- Hides the wall screws and the steel angle behind them on a TV mount. It must push on without tools and come off with a firm pull.
- Datum: mid-length, the wall surface, and the underside of the angle's shelf.
- The angle is 424 mm long, of 3.04 mm steel. Its leg lies on the wall and is 29 mm high. Its shelf has a bowed front, 43.2 mm off the wall in the middle and 22.8 at the ends.
- Openings to use: 8.5 mm round holes in the leg, 20 mm up and 154 mm each side of the middle; pockets in the shelf, 18 mm long, 55 mm each side, with their front edge 21 mm off the wall.
- Stay within 55 mm of the wall, where the folded screen frame passes.
- Carries only itself. Each mount has two: one sits on its shelf, the other hangs upside down under its own. Seen from the side, indoors.
- 60,000 a year.

A light, visible shell in these numbers is an injection moulding. I use ABS with 2 mm walls, open toward the wall and the shelf. It is 434 mm long and 46 mm deep, with a front that follows the shelf and a top that arches from 37 mm at the ends to 54. A stepped bevel runs along the front.

The inside steps with the bevel, 2 mm behind each tread and riser. An inside that slopes straight behind the steps misses the 2 mm wall: at the foot of the lowest riser it leaves only 0.8 mm, along most of the front.

Two blades enter the round holes and locate the cover. Their tips are chamfered by 1.2 mm, so they find the holes while the snaps still lift the cover.

Two arms, 14 mm wide and 1.2 mm thick, reach back from the front wall over the shelf. Their barbs drop 0.8 mm into the pockets. Over some 22 mm of arm that is about 0.3% strain, which ABS springs back from. The barbs lead in at 30 degrees and hold at 60 rather than square, so a pull releases them.

The model, in FreeCAD:

```python
"""Wall cover."""

from math import acos, atan2, cos, degrees, hypot, radians, sin, tan

import FreeCAD as App
import Part
from FreeCAD import Vector

PLATE = 3.04
CATCH_PLAY = 0.4
WALL_SLOT_W = 8.5
WALL_SLOT_Z = 20
COVER_L, COVER_WALL, COVER_R, COVER_BLEND, COVER_DRAFT = 434, 2, 8, 3.5, 3
COVER_DEPTH, COVER_END_DEPTH, COVER_H, COVER_END_H = 46, 25, 54, 37
BEVEL_Z, BEVEL_ANGLE, BEVEL_STEP, BEVEL_INSET = 12, 35, 0.9, 1.2
TERRACES = [(-1, 0), (BEVEL_INSET, BEVEL_STEP), (2 * BEVEL_INSET, 2 * BEVEL_STEP)]  # inset, rise
BLADE_X, BLADE_Y, BLADE_LEAD, CATCH_Y, CATCH_X, CATCH_W = 0.3, 154, 1.2, 55, 21, 14
SIDES = (1, -1)


def bow_outline(inset, z):
    """The wall cover's plan at height z, inset all round."""
    end = COVER_L / 2
    sagitta = COVER_DEPTH - COVER_END_DEPTH
    radius = ((end - 1) ** 2 + sagitta**2) / (2 * sagitta)
    center_x = COVER_DEPTH - radius

    # Directions, seen from the arc centres, in which the rounded corner meets the side and the front
    side = atan2(COVER_END_DEPTH + 10, 1.4)
    reach = (COVER_END_DEPTH - center_x) * cos(side) + (end - 1) * sin(side) - COVER_R
    turn = side - acos(reach / (radius - COVER_R))
    corner_x = center_x + (radius - COVER_R) * cos(turn)
    corner_y = (radius - COVER_R) * sin(turn)

    r = COVER_R - inset
    side_x, side_y = corner_x + r * cos(side), corner_y + r * sin(side)
    back_x = inset - 10
    back_y = end + 0.4 - inset * (1 + cos(side)) / sin(side)
    up = Vector(0, 0, 1)
    a, b = degrees(turn), degrees(side)
    return Part.Wire([
        Part.makeLine(Vector(back_x, back_y, z), Vector(back_x, -back_y, z)),
        Part.makeLine(Vector(back_x, -back_y, z), Vector(side_x, -side_y, z)),
        Part.makeCircle(r, Vector(corner_x, -corner_y, z), up, -b, -a),
        Part.makeCircle(radius - inset, Vector(center_x, 0, z), up, -a, a),
        Part.makeCircle(r, Vector(corner_x, corner_y, z), up, a, b),
        Part.makeLine(Vector(side_x, side_y, z), Vector(back_x, back_y, z)),
    ])


def bow(inset):
    """A drafted block on the wall cover's plan, with its bowed front."""
    height = COVER_H + 2
    top_inset = inset + height * tan(radians(COVER_DRAFT))
    return Part.makeLoft([bow_outline(inset, 0), bow_outline(top_inset, height)], True, True)


def arch(x, drop):
    """The cross-section at x, with its arched top lowered by drop."""
    end = COVER_L / 2 + 2
    left_top = Vector(x, -end, COVER_END_H - drop)
    left = Vector(x, -end, -1)
    right = Vector(x, end, -1)
    right_top = Vector(x, end, COVER_END_H - drop)
    return Part.Wire([
        Part.makeLine(left_top, left),
        Part.makeLine(left, right),
        Part.makeLine(right, right_top),
        Part.Arc(right_top, Vector(x, 0, COVER_H - drop), left_top).toShape(),
    ])


def cover_body(wall, steps):
    """The wall cover's solid form, less a wall: an arched top, and a front that is bevelled in steps (inset, rise)."""
    terraces = []
    for inset, rise in steps:
        above = Part.makeBox(100, 2 * COVER_L, 200, Vector(rise, -COVER_L, -100))
        above.rotate(Vector(0, 0, 0), Vector(0, 1, 0), -BEVEL_ANGLE)
        above.translate(Vector(COVER_DEPTH, 0, BEVEL_Z))
        terraces.append(bow(inset).cut(above))
    terraces = terraces[0].multiFuse(terraces[1:]).removeSplitter()

    back, front = wall - 1, wall + 4
    body = Part.makeLoft([arch(-12, back), arch(48, front)], True, True).common(bow(wall))
    top = max(body.Faces, key=lambda f: f.CenterOfMass.z)
    edges = [e for e in top.Edges if e.CenterOfMass.x > 0]
    return body.makeFillet(COVER_BLEND - wall, edges).common(terraces)


def cover_room():
    """The inside, which steps a full wall behind each tread and riser of the bevel."""
    return cover_body(COVER_WALL, [(inset + COVER_WALL, rise - COVER_WALL) for inset, rise in TERRACES])


def prong(x, y, z, width, height):
    """A bar that runs from x into the cover's front and widens on the way, with sharp corners."""
    spread = 2 * COVER_DEPTH * tan(radians(0.6))
    sections = []
    for px, w, h in [(x, width, height), (x + COVER_DEPTH, width + spread, height + spread)]:
        corners = [(-w / 2, -h / 2), (w / 2, -h / 2), (w / 2, h / 2), (-w / 2, h / 2), (-w / 2, -h / 2)]
        sections.append(Part.makePolygon([Vector(px, y + dy, z + dz) for dy, dz in corners]))
    return Part.makeLoft(sections, True)


outside = cover_body(0, TERRACES)
room = cover_room()
# Two blades enter holes in the angle's leg, whose tops, as drawn, carry the cover that hangs upside down; two sprung arms catch in the shelf
for side in SIDES:
    room = room.cut(prong(BLADE_X, side * BLADE_Y, WALL_SLOT_Z + 0.25, 1.2, WALL_SLOT_W - 0.7))
    room = room.cut(prong(CATCH_X - 4, side * CATCH_Y, PLATE + 0.9, CATCH_W, 1.2))

cover = outside.cut(room).common(
    Part.makeBox(2 * COVER_DEPTH, 2 * COVER_L, 4 * COVER_H, Vector(0, -COVER_L, -2 * COVER_H))
).removeSplitter()
# The blades find their holes while the barbs still lift the cover
blade_edges = [
    e
    for e in cover.Edges
    if abs(e.CenterOfMass.x - BLADE_X) < 0.01 and abs(abs(e.CenterOfMass.y) - BLADE_Y) < 0.01
]
cover = cover.makeChamfer(BLADE_LEAD, blade_edges)
# The barbs lead in at 30 degrees and hold at 60, so that a firm pull takes the cover off
for side in SIDES:
    half = CATCH_W / 2 - 0.5
    profile = [(0.4, 0.6), (-3.4, 0.6), (-0.9, -0.8), (-0.4, -0.8), (0.4, 0.6)]
    barb = Part.makePolygon(
        [Vector(CATCH_X - CATCH_PLAY + x, side * CATCH_Y - half, PLATE + z) for x, z in profile]
    )
    cover = cover.fuse(Part.Face(barb).extrude(Vector(0, 2 * half, 0)))

result = cover.removeSplitter()
Part.show(result)
```
